We need the top and both sides of a chromatograph's cabinet. Positions are (x from the middle, y behind the front's face), heights from the bench, in mm.

It goes over a base, front and rear that are 387 wide. The base's underside is at 12. The front is upright to 176, then leans back at 60 degrees from horizontal to 271.5. The rear's face is at y = 390, with the mains inlet and vents in it. A hood over the mains plug reaches 54 beyond that face.

Through the top come two 20 mm necks in rubber grommets, at (-62, 195) and (39, 317); a 66 mm plug at (131, 160); an M10 rod end at (-173, 350), whose 15 mm shoulder sits on bare metal; and M12 sockets at (60, 359) and (-100, 356). A drive hangs below from four 12 mm pillars at (-165, 110), (50, 110), (62, 270) and (-40, 354). A stirrer and the plug's flange hang from two M4 studs at (87, 160) and (175, 160). A third M4 stud, at (150, 280), earths the cover from below and needs bare metal round it. A screwdriver must reach a trimmer on the detector's amplifier through a 5 mm hole in the right side, at y = 37 and height 110. In all the top carries about 10 kg. Students may spill half a litre of salt buffer on it. Yearly need: 200.

A spill decides the shape. Top and sides are one sheet folded to a U, so there is no seam along the deck's two sides for liquid to run into. The deck runs 20 mm past the rear and turns down 12 mm. Drips then fall clear of the vents and the inlet's face. They would still land on the mains plug, which stands out further than 20 mm, so the cover must not be used without the rear's hood, which leads them past it. The lip also stiffens the rear edge.

The material is 1.5 mm steel, laser cut, folded and powder coated: no press tool for 200 a year, and a hard skin against salt. The sheet's outer rims are broken by 0.3 mm before coating, so that the powder covers them. The earth stud and the metal round it underneath are masked from the powder, and so is the rod's seat on top.

The pillars hang on studs pressed into the deck, which leave no open screw holes. The necks get 25 mm holes to leave room for their grommets, the plug 66.4 and the rod 10.5. Each side has six 4.5 mm holes for M4 screws into front, base and rear, and stands 1 mm ahead of the front, which hides the joint.

The part in CadQuery (millimetres):

```python
"""Cover. Deck and sides in one. They run on past the rear, where the deck ends in a drip lip."""

from math import cos, radians, sin, tan
import cadquery as cq

CLEAR = {2.5: 2.9, 3: 3.4, 4: 4.5, 5: 5.5, 6: 6.6, 8: 8.5, 10: 10.5}
WIDTH = 390
DEPTH = 390
FLOOR, CREASE, DECK = 12, 176, 273
SLOPE = 60
SHEET, BEND = 1.5, 1.5
EDGE_BREAK = 0.3  # the cut rims of cover, front and rear are brushed before the powder
PROUD = 1  # the cover stands ahead of the front
EAVE, EAVE_LIP = 20, 12  # the deck overhangs the rear and is turned down, so that a spill drips clear of seam and vents
INNER = WIDTH / 2 - SHEET
FACE_HALF = INNER - SHEET - BEND
SEAM = 11  # screws from the fold
FRONT_SEAM_Z, PANEL_SEAM, BASE_SEAM_Y, REAR_SEAM_Z = 100, 55, (110, 280), (60, 240)
RACK = (-62, 195)
POST = (39, 317)
PILLARS = [(-165, 110), (50, 110), (62, 270), (-40, 354)]
GROMMET_HOLE = 25
DECK_SOCKETS = [(60, 359), (-100, 356)]
DECK_SOCKET_D = 12
CELL_Z = 93
AMP_BOARD = (46, 58)
MIXER = (131, 220)
CUP_Y = 60
STIRRER = (MIXER[0], MIXER[1] - CUP_Y)
INSERT_D = 66
STIRRER_STUD = 44
ROD = (-173, 350)
DECK_EARTH_AT = (150, 280)
AMP_TRIMMER, TRIMMER_HOLE = (-10.5, -17), 5  # the trimmer's place on the amplifier's board, and the hole in the right side through which a screwdriver reaches it

PANEL = cq.Plane((0, 0, CREASE), (1, 0, 0), (0, -sin(radians(SLOPE)), cos(radians(SLOPE))))
AMP = (SHEET + 2 + AMP_BOARD[0] / 2, CELL_Z)  # y and z of the board's centre
SEAM_ON_PANEL = PANEL.toWorldCoords((0, PANEL_SEAM, -SEAM))
FRONT_SEAMS = [(SEAM, FRONT_SEAM_Z), (SEAM_ON_PANEL.y, SEAM_ON_PANEL.z)]
BASE_SEAMS = [(y, FLOOR + SEAM) for y in BASE_SEAM_Y]
REAR_SEAMS = [(DEPTH - SEAM, z) for z in REAR_SEAM_Z]
SIDE_SCREWS = FRONT_SEAMS + BASE_SEAMS + REAR_SEAMS
STIRRER_STUDS = [(STIRRER[0] + s * STIRRER_STUD, STIRRER[1]) for s in (-1, 1)]


def brushed(sheet, rim):
    """Breaks both edges of the cut rim of a flat or folded sheet."""
    return sheet.faces(rim).edges().filter(lambda e: abs(e.Length() - SHEET) > 1e-4).chamfer(EDGE_BREAK)


edge, back = (DECK - SHEET - BEND - CREASE) / tan(radians(SLOPE)) - PROUD, DEPTH + EAVE - SHEET - BEND
outer = BEND + SHEET

deck = (
    cq.Workplane("XZ", origin=(0, edge, 0))
    .moveTo(WIDTH / 2, CREASE)
    .vLineTo(DECK - outer)
    .tangentArcPoint((-outer, outer))
    .hLineTo(-WIDTH / 2 + outer)
    .tangentArcPoint((-outer, -outer))
    .vLineTo(CREASE)
    .hLine(SHEET)
    .vLineTo(DECK - outer)
    .tangentArcPoint((BEND, BEND))
    .hLineTo(WIDTH / 2 - outer)
    .tangentArcPoint((BEND, -BEND))
    .vLineTo(CREASE)
    .close()
    .extrude(-(back - edge))
)
deck = brushed(deck, "|Y or <Z")

side = (
    cq.Workplane("YZ", origin=(INNER, 0, 0))
    .polyline([(-PROUD, FLOOR), (back, FLOOR), (back, DECK - SHEET - BEND), (edge, DECK - SHEET - BEND), (-PROUD, CREASE)])
    .close()
    .extrude(SHEET)
    .edges("|X and <Z")
    .fillet(2)
)
side = brushed(side, "|X")

lip = (
    cq.Workplane("YZ")
    .moveTo(DEPTH + EAVE, DECK - EAVE_LIP)
    .vLineTo(DECK - outer)
    .tangentArcPoint((-outer, outer))
    .hLineTo(DEPTH)
    .vLine(-SHEET)
    .hLineTo(DEPTH + EAVE - outer)
    .tangentArcPoint((BEND, -BEND))
    .vLineTo(DECK - EAVE_LIP)
    .close()
    .extrude(FACE_HALF, both=True)
)
lip = brushed(lip, "|X or <Y or <Z")

side_holes = cq.Workplane("YZ").pushPoints(SIDE_SCREWS).circle(CLEAR[4] / 2).extrude(WIDTH, both=True)
trimmer_hole = (
    cq.Workplane("YZ", origin=(WIDTH / 2, 0, 0))
    .center(AMP[0] - AMP_TRIMMER[0], AMP[1] - AMP_TRIMMER[1])
    .circle(TRIMMER_HOLE / 2)
    .extrude(-SHEET)
)
deck_holes = (
    cq.Workplane("XY", origin=(0, 0, DECK))
    .pushPoints(PILLARS + STIRRER_STUDS + [DECK_EARTH_AT]).circle(4 / 2).extrude(-SHEET)  # clinch studs
    .pushPoints([RACK, POST]).circle(GROMMET_HOLE / 2).extrude(-SHEET)
    .pushPoints([STIRRER]).circle((INSERT_D + 0.4) / 2).extrude(-SHEET)
    .pushPoints([ROD]).circle(CLEAR[10] / 2).extrude(-SHEET)
    .pushPoints(DECK_SOCKETS).circle((DECK_SOCKET_D + 0.3) / 2).extrude(-SHEET)
)

result = (
    deck.union(side)
    .union(side.mirror("YZ"))
    .union(lip)
    .cut(side_holes)
    .cut(trimmer_hole)
    .cut(deck_holes)
)
```
